All supplies of a bench robot enter through one closure at the rear of its base. 300 are needed a year. Sizes are from the centre of the opening, across then up.

- Opening 94 × 116 mm. The wall around it reaches 61 mm to each side, 76 down and 72 up. Six M4 threads at (±51.5; −58, 0, +58), with a rubber gasket between.
- Carries two sockets with Ø28 bodies and 35 mm square flanges, each with four M3 on a 27 mm square.
- Carries one M12 signal socket and four M12 air unions, with 19 mm collars.
- Inside: a 90 × 38 mm circuit board, fixed by M3 standoffs on 82 × 30 mm, and an M4 earth screw.
- Must resist plugs being pushed and pulled by hand, and keep out splashes.
- It is drawn off with everything attached for service.

This is a flat part full of holes, so I laser-cut it from S235 sheet, tap it and zinc plate it. At 4 mm thick, the steel gives an M3 screw eight turns of thread. The two large sockets and the board therefore need no loose nuts inside, and the plate stays stiff when a plug is pushed home. All thirteen threads run right through it, and splashes could creep in along them, so I have their screws and studs fitted with medium-strength thread locker that fills the thread; a key still undoes them. The earth screw gets it too, as its tag lies straight on the zinc and doesn't need the thread for its contact.

It measures 114 × 136 mm with 6 mm corners, which overlaps the opening by 10 mm all round for the gasket and screws.

The board takes the top, centred 37 mm up, where it passes the opening with 2 mm to spare at the sides. The two large sockets sit side by side at (±22, −16), with 9 mm between their flanges. The air unions form a row below, at 22 mm pitch, so the collars stand 3 mm apart. The signal socket lies between board and sockets, with the earth thread beside it at (36, 11).

The model, in build123d:

```python
"""Connector plate. The origin lies 84 mm below the centre of the opening, with x across and y up; z = 0 is the outer face, and z points into the base."""

import math
from collections import namedtuple
from build123d import *

LEAD = 0.5  # lead-in chamfer of bores and spigots
PITCH = {3: 0.5, 4: 0.7, 5: 0.8, 6: 1, 8: 1, 12: 1, 16: 1.5}
CLEAR = {3: 3.4, 4: 4.5, 5: 5.5, 6: 6.6}
SUNK = {3: 6.72, 4: 8.96}  # head of an ISO 10642 screw
PANEL = (114, 136)
PANEL_T = 4
PANEL_Z = 84
BOARD_HOLES = (82, 30)
BOARD_AT = (0, 121)
POWER_AT, ENCODER_AT = (22, 68), (-22, 68)
SOCKET_HOLES = 27
SOCKET_BODY = 28
SIGNAL_AT, EARTH_AT = (0, 95), (36, 95)
AIR_AT = [(y, 38) for y in (-33, -11, 11, 33)]
BULKHEAD_HOLE = 12.3
WAYS = {"X": Vector(1, 0, 0), "Y": Vector(0, 1, 0), "Z": Vector(0, 0, 1)}
CUT = Mode.SUBTRACT


def way(side):
    return WAYS[side[1]] * (1 if side[0] == "+" else -1)


def level(axis, h):
    """The plane square to an axis at h. Its sketches read (y, z), (x, z) or (x, y)."""
    return {"X": Plane.YZ.offset(h), "Y": Plane.XZ.offset(-h), "Z": Plane.XY.offset(h)}[axis]


def point(axis, h, at):
    return Vector({"X": (h, *at), "Y": (at[0], h, at[1]), "Z": (*at, h)}[axis])


def seat(side, h, at=(0, 0)):
    """A place on a face, with z out of that face."""
    return Location(Plane(point(side[1], h, at), WAYS["Y" if side[1] == "X" else "X"], way(side)))


def corners(w, h, centre=(0, 0)):
    return [(centre[0] + a * w / 2, centre[1] + b * h / 2) for a in (-1, 1) for b in (-1, 1)]


def disc(d, *at):
    with BuildSketch() as sketch:
        with Locations(*(at or [(0, 0)])):
            Circle(d / 2)
    return sketch.sketch


def slab(w, h, r=0, at=(0, 0)):
    with BuildSketch() as sketch:
        with Locations(at):
            RectangleRounded(w, h, r) if r else Rectangle(w, h)
    return sketch.sketch


def stroke(width, start, end):
    with BuildSketch() as sketch:
        with Locations(((start[0] + end[0]) / 2, (start[1] + end[1]) / 2)):
            SlotCenterToCenter(math.dist(start, end), width, rotation=math.degrees(math.atan2(end[1] - start[1], end[0] - start[0])))
    return sketch.sketch


def merged(*sketches, less=(), blend=0):
    """Sketches as one; blend rounds the corners where they meet."""
    with BuildSketch() as sketch:
        add(sketches)
        for hole in less:
            add(hole, mode=CUT)
        if blend:
            wire = sketch.face().outer_wire()
            edges = wire.order_edges()
            kinks = [a @ 1 for a, b in zip(edges, edges[1:] + edges[:1]) if (a % 1).dot(b % 0) < 0.98]
            fillet([sketch.vertices().sort_by_distance(p)[0] for p in kinks], blend)
    return sketch.sketch


def pad(sketch, axis, start, end, mode=Mode.ADD):
    extrude(level(axis, start) * sketch, abs(end - start), dir=WAYS[axis] * math.copysign(1, end - start), mode=mode)


Cut = namedtuple("Cut", "name kind side top floor size at", defaults=[((0, 0),)])


def hole_profile(cut):
    """Radius and depth of a round feature."""
    deep, r = abs(cut.top - cut.floor), cut.size / 2
    if cut.kind == "bore":
        return [(r + LEAD, 0), (r, LEAD), (r, deep)]
    if cut.kind == "tap":
        core, drilled = r - PITCH[cut.size] / 2, deep + 2 * PITCH[cut.size]
        return [(r, 0), (r, deep), (core, deep), (core, drilled)]
    if cut.kind == "pin":
        return [(r, 0), (r, deep), (r - 0.1, deep), (r - 0.1, deep + 0.6)]
    if cut.kind == "sink":
        r = CLEAR[cut.size] / 2
        return [(SUNK[cut.size] / 2, 0), (r, SUNK[cut.size] / 2 - r), (r, deep)]
    return [(r, 0), (r, deep)]


def machine(cuts):
    for cut in cuts:
        if cut.kind in ("pocket", "mark"):
            pad(stroke(cut.size, *cut.at) if cut.kind == "mark" else cut.size, cut.side[1], cut.top, cut.floor, CUT)
            continue
        steps = hole_profile(cut)
        tool = Solid.revolve(Face(Wire.make_polygon([(0, 0, 0), *((r, 0, -z) for r, z in steps), (0, 0, -steps[-1][1])])), 360, Axis.Z)
        add([tool.moved(seat(cut.side, cut.top, at)) for at in cut.at], mode=CUT)


PANEL_SCREWS = [(y, PANEL_Z + z) for y in (-51.5, 51.5) for z in (-58, 0, 58)]
SOCKET_SCREWS = [p for at in (POWER_AT, ENCODER_AT) for p in corners(SOCKET_HOLES, SOCKET_HOLES, at)]
BOARD_SCREWS = corners(*BOARD_HOLES, BOARD_AT)
# these threads run right through the plate; thread locker seals them
PANEL_CUTS = [Cut("socket and standoff threads", "tap through", "+Z", PANEL_T, 0, 3, SOCKET_SCREWS + BOARD_SCREWS), Cut("earth thread", "tap through", "+Z", PANEL_T, 0, 4, [EARTH_AT])]


def panel_outline():
    return merged(slab(*PANEL, 6, (0, PANEL_Z)), less=[disc(CLEAR[4], *PANEL_SCREWS), disc(SOCKET_BODY + 0.6, POWER_AT, ENCODER_AT), disc(BULKHEAD_HOLE, SIGNAL_AT, *AIR_AT)])


outline = panel_outline()
thickness = PANEL_T
cuts = PANEL_CUTS

with BuildPart() as piece:
    pad(outline, "Z", 0, thickness)
    machine(cuts)

result = piece.part
```
